Between a blower's mounting plate and the flanges of an air duct, 300 Pa of air must not leak out. A 40 mm square post runs up the middle of the joint, so each side is sealed on its own. From the post's centre, the plate is flat out to 147 mm sideways and 93 mm up and down; the shared air opening spans ±114 by ±46 mm, and M6 studs stand at 132 out and 65 up and down. Each stud carries a 12 mm washer, 1.6 thick, that sets the distance between plate and flange. The flanges lie only above and below the opening, from about 50 to 76 mm up and down and out to 142 mm; at the sides the duct meets the seal with the 2.5 mm thick edge of its wall, 122 mm out. The joint is opened for service in humid air, and 50 seals are used a year.

With the gap fixed at 1.6 mm by the washers, a 2 mm sheet is squeezed by 20%. That is enough to seal such a low pressure, and the nuts can be tightened fully without crushing the rubber. EPDM stands the damp. The sheet must be the soft closed-cell kind: at about 0.05 MPa it takes some 150 N to squeeze it under each flange, 122 x 26 mm. Solid EPDM would take at least 0.7 MPa, over 2 kN, and the thin flange, bolted only near its outer end, would bow off it.

The seal is a C-shaped piece cut from flat sheet. It starts 0.5 mm from the post and covers the plate's whole flat area. Alone, it would let air out through those 0.5 mm, a slit beside the post at each of the four ends. A longer seal wouldn't cure that: the post's corners are rounded by 2.5 mm, and a channel would stay open between them and the plate. So before the seal is laid on the plate, a 3 mm bead of neutral-cure silicone, which doesn't attack aluminium, goes into the corner between post and plate, along the 47 mm of each end. What squeezes out is wiped off level with the seal. The bead then cures for a day before the duct is pushed on, so the duct doesn't stick to it and still comes off for service. A new seal needs a new bead. Covering the whole flat area leaves a band 33 mm wide outside the opening, and 47 mm above and below it. The wide bands leave room for 12.6 mm holes, which go round the washers and locate the seal while the duct is pushed on.

The shape is the same top and bottom, so one pattern turned round serves both sides of the post.

CAD program (FreeCAD, mm):

```python
"""Gasket. One of two halves, which lie to either side of the post. A bead of silicone fills the 0.5 mm between."""

import FreeCAD as App
import Part
from FreeCAD import Vector

CARRIER = 40
PLATE_T, PLATE_BEND = 3, 4
PLATE_WIDE = 308
PLATE_HIGH = 200
GASKET_T, OPENING = 2, (228, 92)  # squeezed 20%, down to the washers that lie in its holes
DUCT_STUDS = (264, 130)


def corners(wide, high):
    return [(sx * wide / 2, sy * high / 2) for sy in (-1, 1) for sx in (-1, 1)]


def block(x0, x1, y0, y1, z0, z1):
    return Part.makeBox(x1 - x0, y1 - y0, z1 - z0, Vector(x0, y0, z0))


def rod(d, z0, z1, at=((0, 0),)):
    return [Part.makeCylinder(d / 2, z1 - z0, Vector(x, y, z0)) for x, y in at]


inset = PLATE_T + PLATE_BEND
gasket = block(CARRIER / 2 + 0.5, PLATE_WIDE / 2 - inset, inset - PLATE_HIGH / 2, PLATE_HIGH / 2 - inset, 0, GASKET_T)

wide, high = OPENING
opening = block(-wide / 2, wide / 2, -high / 2, high / 2, 0, GASKET_T)
opening = opening.makeFillet(4, [e for e in opening.Edges if e.BoundBox.ZLength > GASKET_T / 2])
gasket = gasket.cut(opening)

for hole in rod(12.6, 0, GASKET_T, corners(*DUCT_STUDS)):
    gasket = gasket.cut(hole)

result = gasket.removeSplitter()
Part.show(result)
```
